In an outdoor car charger (-30 to 50 °C), this greased bolt drops into a Type 2 plug and holds it against a 500 N outward tug, applied 17 mm above the socket axis. With heights from that axis and depths from the socket's rim, it passes a window 4.5 mm wide, 16.75 to 24.25 deep, in the well's roof at height 19, and a foam wiper round its nose at heights 21.7 to 24.7, then runs between polyamide guides at depths 18.8 and 24.2, the outer one, at heights 38.3 to 40.8, parted by 5.2 mm to let the nose rise; an entering plug must lift it, as must two 45° ramps, fitted first, 8.8 to 11.5 mm either side, that start at height 42.6, depth 22.4 and move 4 mm inward. A 10 mm long spring of 7 mm bore presses it down from height 57.5, a key cam at height 62.5 must block it when locked, and at rest it holds down a switch plunger 16 mm aside at height 34.3; 20,000 are needed yearly.

The 500 N tug sizes the nose. It acts 2 mm from the window's edge, where the section is 4 × 6.1 mm: 500 × 2 / (4 × 6.1² / 6) = 40 MPa. Glass-filled PBT carries that, takes up little water and slides on polyamide with grease. A nose only 5 mm deep, like the rest of the bolt, would see at least 60 MPa, so it is 7 mm deep before its slope.

- **Tip:** it stands 3.5 mm into the well, so the 4 mm lift clears it by 0.5 mm. A slope 33.5° to the plug's travel lets the plug in; the square back holds it.
- **Crossbar:** 24 mm wide, with 45° slopes that match the ramps. The spring sits on it, round a 4 × 5 mm stem.
- **Top:** it ends 0.7 mm below the locked cam.
- **Switch arm:** only 1.4 mm thick, at the back, to pass behind the ramps during fitting.

The bolt is moulded with its parting at the flat back.

CAD program (CadQuery, mm):

```python
"""Lock bolt. X points toward the building's wall, Y up from the socket's axis and Z out from its rim, so depths are negative."""

import cadquery as cq

WELL_FLAT = 18.9
FOAM_T = 3
RELEASE_Y = 46
RELEASE = (23, 10)
BOLT_W, BOLT_T, BOLT_NOSE, BOLT_Z, BOLT_TIP, BOLT_BAR, BOLT_TOP = 4, 5, 7, -21.5, 15.5, 47.5, 61.8
RAMP_Z = -23  # where the ramps' 45 degree line, drawn on past their blunt start, reaches height 42
ROOF_Y = WELL_FLAT + 2.8
SENSE_X, SENSE_Y = 16, 34.3  # where the bolt's arm presses its switch


def make_lock_bolt():
    back, face = BOLT_Z - BOLT_T / 2, BOLT_Z + BOLT_T / 2
    ramp, nose = RELEASE_Y - RELEASE[1] / 2 + 1 + face - RAMP_Z, back + BOLT_NOSE

    # slopes and sliding faces take a cold-rated plastics grease
    w, wing = BOLT_W / 2, RELEASE[0] / 2 + 0.5
    right = [
        (w, BOLT_TIP),
        (w, ROOF_Y + FOAM_T),
        (4.5, ROOF_Y + FOAM_T),
        (4.5, ramp - 3),
        (wing, ramp - 3),
        (wing, BOLT_BAR),
        (w, BOLT_BAR),
        (w, BOLT_TOP),
    ]
    left = [(-x, y) for x, y in reversed(right)]
    outline = cq.Sketch().polygon(right + left + right[:1]).vertices("<Y or >Y").fillet(1)
    bolt = cq.Workplane("XY", origin=(0, 0, back)).placeSketch(outline).extrude(face - back, taper=0.5)

    sense = (
        cq.Workplane("XY", origin=(SENSE_X, SENSE_Y + 1.1, back))
        .rect(5, 2.2)
        .extrude(face - back, taper=0.5)
    )
    # the arm to the switch passes behind the ramps as the bolt is fitted
    arm = (
        cq.Workplane("XY", origin=(SENSE_X / 2, SENSE_Y + 1.1, back))
        .rect(SENSE_X, 2.2)
        .extrude(1.4, taper=0.5)
    )
    # deeper where a pull on the plug bends it
    tip = (
        cq.Workplane("XY", origin=(0, (BOLT_TIP + 36) / 2, back))
        .placeSketch(cq.Sketch().rect(BOLT_W, 36 - BOLT_TIP).vertices().fillet(1))
        .extrude(nose - back, taper=0.5)
    )
    bolt = bolt.union(tip).union(arm).union(sense)

    for x in (-11, 11):  # slopes that ride on the ramps
        slope = (
            cq.Workplane("YZ", origin=(x, 0, 0))
            .polyline([(ramp - 4, face - 4), (ramp, face), (ramp - 4, face)])
            .close()
            .extrude(3, both=True)
        )
        bolt = bolt.cut(slope)

    lead_in = (  # lead-in for the plug
        cq.Workplane("YZ")
        .polyline([(BOLT_TIP, back + 0.8), (BOLT_TIP + 4.1, nose), (BOLT_TIP, nose)])
        .close()
        .extrude(3, both=True)
    )
    return bolt.cut(lead_in)


result = make_lock_bolt()
```
